One folding arm of a toy quadcopter holds a 7 x 20 mm motor upright, 24 mm from its pivot, with the top of the can 11.05 mm above the datum, which is the hub's underside on the pivot axis. Seen from above it opens 125° anticlockwise by hand on a 3.3 mm post and 5 mm shoulder, in a gap 4.15 mm high; a fixed disc 0.8 mm below the datum has radial notches 4.1 mm out, where the arm must click in folded and open, and a wall end 53° ahead of the open arm, 4.9 to 5.9 mm out, must stop it. Two 0.6 mm leads run from under the motor out of the hub's top, a cover with a 2.9 mm boss 15.2 mm out, held by a 1.4 mm screw from below, closes the top, the ground is 22.1 mm below the datum, a landing pushes up 7 N under the motor, and 200,000 are made a year.

The arm has to be bearing, spring, motor mount and leg at once, so I mould it in ABS as one piece.

The click comes from a tongue cut out of the 1 mm floor. Its ridge sits 8.8 mm from the root and reaches 0.6 mm below the disc's face. Lifting it by about 0.5 mm strains the root by 1.5 x 1 x 0.5 / 8.8² = 1 %, which ABS takes repeatedly. The side walls beside the tongue stay at full height, because they alone carry the landing: 7 x 19 = 133 N mm on about 6 mm³ is 22 MPa.

A shoulder on the hub, 5.8 mm in radius and 3 mm high, meets the wall end squarely.

The motor stands in a 7.1 mm bore, gripped by two ribs 6.92 mm apart, with side slots for cooling air. A groove beside the bore takes the leads up to the trough and on to a ring channel in the hub. Below the pod, a 4 mm neck ends in a 6.4 mm foot.

The model, in CadQuery:

```python
"""Front right arm."""

import math
import cadquery as cq

WALL = 1.0
DRAFT = 1
SLOPE = math.tan(math.radians(DRAFT))
PLAY = 0.1
CLEAR_D = 1.6
BOSS_D = 2.9
DECK_Z = 20
SEAM = 5.3
RIM = (2.6, 4.2)  # height of the trough's rim at its root and its end
DISC_T = 1.3
HUB_Z = 22.1
HUB_H = 4
HUB_R = 4.75
HUB_FLOOR = 1.2
STOP_R = 5.8  # the hub's shoulder, which is the open stop
STOP_H = 3
STOP_ARC = (30, 53)  # its back and its face, from the arm's axis
POST_D = 3.3
RING_R = (2.7, 3.75)
TONGUE = (3.25, 12.9, 2.8, 3.6)  # tip, root, width at each
TONGUE_SLOT = 0.45
DETENT_R = (3.5, 4.7)
DETENT = 0.6  # how far the free ridge reaches under the disc's face
DETENT_CREST = 0.7
DETENT_FLANK = 40
ARM_L = 24
BEAM_X = (3, 23)
BEAM_W = 7.8
BEAM_KEEL_W = 6
BEAM_LAND = 0.8
BEAM_DEPTH = 3.5
BEAM_LIFT = 0.15
LID_TOP_W = 6.9
LID_LAND = 0.7
ARM_SCREW_X = 15.2
ROOT_END = 13.1
POD_R = 4.85
POD_FOOT_R = 4.72
POD_DROP = 12.5
CONE_DROP = 22
NECK_R = 2
NECK_H = 2
FOOT_R = 3.2
FOOT_H = (3.4, 1.8)
CAP_H = 7
CAP_TOP = 1.25  # from the top of the cover's cap, which sits over the motor, to the can
VENT_W = 1.8
POD_VENT = (7.6, 12.6)
GROOVE = [(4.33, 1), (4.17, -14.3), (3.65, -15.55), (2.45, -16.2)]  # for the leads: radius, height over the seam
GROOVE_W = 1.8  # at its top
SWELL = (2.1, [(3.22, -3), (3.12, -14.2), (2.6, -15.7), (1.2, -18.1)])  # offset and profile of the wall over the groove
MOTOR_D = 7
MOTOR_L = 20
MOTOR_GRIP = 0.08
MOTOR_RIB = (0.6, 10, 45)  # width, length, angle


def polar(r, angle):
    return r * math.cos(math.radians(angle)), r * math.sin(math.radians(angle))


def mirrored(half):
    """A closed outline from its half on the +y side."""
    return half + [(-y, z) for y, z in half[::-1]]


def tiers(*outlines):
    """A ruled loft through polygons."""
    wires = [cq.Wire.makePolygon([cq.Vector(*p) for p in points], close=True) for points in outlines]
    return cq.Workplane(obj=cq.Solid.makeLoft(wires, True))


def box(x0, x1, y0, y1, z0, z1):
    return cq.Workplane("XY", origin=(x0, y0, z0)).box(x1 - x0, y1 - y0, z1 - z0, centered=False)


def pin(x, y, d, root, tip):
    """A round boss or hole of diameter d."""
    return cq.Workplane("XY", origin=(x, y, root)).circle(d / 2).extrude(tip - root)


def turned(profile, x=0, z=0):
    """A solid of revolution about an upright axis, from (radius, height) points."""
    return cq.Workplane("XZ", origin=(x, 0, z)).polyline(profile).close().revolve(360, (0, 0, 0), (0, 1, 0))


def beam_top(x):
    root, end = RIM
    return root + (end - root) * (x - BEAM_X[0]) / (BEAM_X[1] - BEAM_X[0])


def beam_keel(x):
    return BEAM_LIFT + (RIM[1] - BEAM_DEPTH) * (x - HUB_R) / (BEAM_X[1] - HUB_R)


def beam(wall=0):
    """An arm's trough between hub and pod, or the room inside a wall."""
    sections = []
    for x in (BEAM_X[0] - 0.4, BEAM_X[1]):
        top = beam_top(x)
        half = [
            (BEAM_KEEL_W / 2 - 0.4 * wall, beam_keel(x) + wall),
            (BEAM_W / 2 - wall, top - BEAM_LAND + 0.4 * wall),
            (BEAM_W / 2 - wall, top + wall),
        ]
        sections.append([(x, y, z) for y, z in mirrored(half)])
    return tiers(*sections)


def lid(xs):
    """A section that follows the trough's sloping rim."""
    half = [(BEAM_W / 2, 0), (BEAM_W / 2 - 0.02, LID_LAND), (LID_TOP_W / 2, WALL)]
    return tiers(*([(x, y, beam_top(x) + z) for y, z in mirrored(half)] for x in xs))


def tongue_edge(x):
    """Half the width of the detent's tongue, which widens toward its root."""
    tip, root, narrow, wide = TONGUE
    return (narrow + (wide - narrow) * (x - tip) / (root - tip)) / 2


def tongue_outline(x0, x1, by):
    """Corners round the tongue from x0 to x1, so much wider on each side."""
    return [(x, side * (tongue_edge(x) + by)) for x, side in ((x0, -1), (x1, -1), (x1, 1), (x0, 1))]


def tongue_way():
    """The room over the tongue, which widens upward."""
    outlines = []
    for z in (-2, 8):
        grow = (z + 2) * 0.6 * SLOPE
        corners = tongue_outline(TONGUE[0] - TONGUE_SLOT - grow, ROOT_END + 0.2 + grow, TONGUE_SLOT + grow)
        outlines.append([(x, y, z) for x, y in corners])
    return tiers(*outlines)


def detent_ridge(r0, r1, top, z):
    """The detent's ridge along +x, reaching DETENT below z."""
    face = DETENT_CREST / 2 + DETENT / math.tan(math.radians(DETENT_FLANK))
    half = [(DETENT_CREST / 2, -DETENT), (face, 0), (face + 0.02, top)]
    return cq.Workplane("YZ", origin=(r0, 0, z)).polyline(mirrored(half)).close().extrude(r1 - r0)


def lead_groove():
    height = GROOVE[0][1] + CONE_DROP
    narrowing = 2 * height * 0.6 * SLOPE
    flanks = (
        cq.Workplane("XY", origin=(ARM_L, 0, SEAM - CONE_DROP))
        .rect(2 * ARM_L - narrowing, GROOVE_W - narrowing)
        .workplane(offset=height)
        .rect(2 * ARM_L, GROOVE_W)
        .loft(ruled=True)
    )
    edge = [*GROOVE, (1.5, GROOVE[-1][1]), (1.5, GROOVE[0][1])]
    return (
        cq.Workplane("XZ")
        .polyline([(ARM_L - r, SEAM + z) for r, z in edge])
        .close()
        .extrude(GROOVE_W, both=True)
        .intersect(flanks)
    )


# trough, with the swell of the pod's wall
part = beam().union(turned([(0, SWELL[1][0][1]), *SWELL[1], (0, SWELL[1][-1][1])], ARM_L - SWELL[0], SEAM))
part = part.cut(beam(WALL).intersect(box(ROOT_END, ARM_L, -5, 5, -10, 10)))

# the root keeps its full height on both sides of a narrow channel
part = part.union(lid((BEAM_X[0] - 0.4, ROOT_END)))
channel = (
    cq.Workplane("XZ")
    .polyline([(x, beam_keel(x) + z) for x, z in ((2, WALL), (ROOT_END + 0.2, WALL), (ROOT_END + 0.2, 7), (2, 7))])
    .close()
    .extrude(BEAM_W, both=True)
)
way = tongue_way()
part = part.cut(way.intersect(channel))

# hub
part = part.union(
    turned([(0, 0), (HUB_R - 0.03, 0), (HUB_R, beam_top(0) - BEAM_LAND / 2), (HUB_R - 0.03, HUB_H), (0, HUB_H)])
)

# shoulder of the open stop
back, face = STOP_ARC
middle = (back + face) / 2
stop_root = HUB_R - WALL / 2
part = part.union(
    cq.Workplane("XY")
    .moveTo(*polar(stop_root, back))
    .lineTo(*polar(STOP_R, back))
    .threePointArc(polar(STOP_R, middle), polar(STOP_R, face))
    .lineTo(*polar(stop_root, face))
    .threePointArc(polar(stop_root, middle), polar(stop_root, back))
    .close()
    .extrude(STOP_H)
)

# lower pod and its foot
sole = -CONE_DROP - NECK_H - FOOT_H[0]
leg = [
    (NECK_R, -CONE_DROP),
    (NECK_R, -CONE_DROP - NECK_H),
    (FOOT_R, sole + FOOT_H[1]),
    (FOOT_R - 0.03, sole + 0.3),
    (FOOT_R - 0.3, sole),
    (FOOT_R - 1.4, sole),
    (0.9, sole + FOOT_H[0] - 0.8),
    (0, sole + FOOT_H[0] - 0.8),
]
pod = [
    (0, 0),
    (POD_R - 0.02, 0),
    (POD_R, beam_top(BEAM_X[1]) - BEAM_LAND / 2 - SEAM),
    (POD_FOOT_R, -POD_DROP),
]
part = part.union(turned(pod + leg, ARM_L, SEAM))

# hollow hub: bush for the post, ring channel for the leads
part = part.cut(
    turned([(RING_R[0] + 0.03, HUB_FLOOR), (RING_R[1] - 0.03, HUB_FLOOR), (RING_R[1], HUB_H), (RING_R[0], HUB_H)])
)
part = part.cut(
    turned([
        (0, -1),
        (POST_D / 2 + 0.35, -1),
        (POST_D / 2 + 0.35, 0),
        (POST_D / 2 + 0.06, 0.3),
        (POST_D / 2 + PLAY + 0.01, HUB_H + 1),
        (0, HUB_H + 1),
    ])
)

# detent: a tongue of the floor with a ridge under its tip; about 1 N and 1 % of strain over the disc's face, 9 mN m to fold
part = part.cut(way.intersect(box(0, HUB_R + 0.5, -5, 5, HUB_FLOOR - 0.1, HUB_H + 1)))
tip, root = TONGUE[:2]
outer = tongue_outline(tip - TONGUE_SLOT, root, TONGUE_SLOT)
inner = tongue_outline(tip, root + 1, 0)
slot = (
    cq.Sketch()
    .polygon(outer + outer[:1])
    .polygon(inner + inner[:1], mode="s")
    .vertices(">X")
    .fillet(0.2)
)
part = part.cut(cq.Workplane("XY", origin=(0, 0, -2)).placeSketch(slot).extrude(4))
gap = HUB_Z - 0.05 - DECK_Z - DISC_T
part = part.union(detent_ridge(*DETENT_R, gap + 0.3, -gap - 0.05))

# seat of the 7 mm motor can: lead-in, shoulder, and two ribs that grip it lightly; the cover's cap steadies and traps its top
bore, seat = (MOTOR_D + PLAY) / 2, CAP_H - CAP_TOP - MOTOR_L
part = part.cut(
    turned(
        [
            (0, 1),
            (bore + 0.3, 1),
            (bore + 0.33, 0),
            (bore + 0.14, -0.4),
            (bore, seat),
            (bore - 0.4, seat),
            (1.4, -CONE_DROP + 2.2),
            (0, -CONE_DROP + 2.2),
        ],
        ARM_L,
        SEAM,
    )
)
crest, top = (MOTOR_D - MOTOR_GRIP) / 2, seat + MOTOR_RIB[1]
grip = (
    cq.Workplane("XZ")
    .polyline([(crest, seat - 0.1), (bore + 0.25, seat - 0.1), (bore + 0.25, top + 1.5), (crest, top)])
    .close()
    .extrude(MOTOR_RIB[0] / 2, both=True)
)
for angle in (-MOTOR_RIB[2], 180 - MOTOR_RIB[2]):
    part = part.union(grip.rotate((0, 0, 0), (0, 0, 1), angle).translate((ARM_L, 0, SEAM)))

# way for the leads, from under the motor up into the trough
part = part.cut(lead_groove()).cut(
    box(
        ARM_L - POD_R - 0.5, ARM_L - 3,
        -GROOVE_W / 2, GROOVE_W / 2,
        beam_keel(ARM_L - POD_R) + WALL + 0.05, SEAM + 1,
    )
)

# air passes the can from side to side
for y0, y1 in ((2.6, 6), (-6, -2.6)):
    part = part.cut(box(ARM_L - VENT_W / 2, ARM_L + VENT_W / 2, y0, y1, SEAM - POD_VENT[1], SEAM - POD_VENT[0]))

# boss of the cover's screw
low = beam_keel(ARM_SCREW_X) - 0.9  # the seat of the head under the arm
high = beam_keel(ARM_SCREW_X) + 0.1  # the face on which the cover's boss stands
part = (
    part.union(pin(ARM_SCREW_X, 0, BOSS_D + 1.5, low, high + 0.5))
    .cut(pin(ARM_SCREW_X, 0, CLEAR_D, low - 1, high + 1))
    .cut(pin(ARM_SCREW_X, 0, BOSS_D + PLAY, high, high + 2))
)

result = part
```
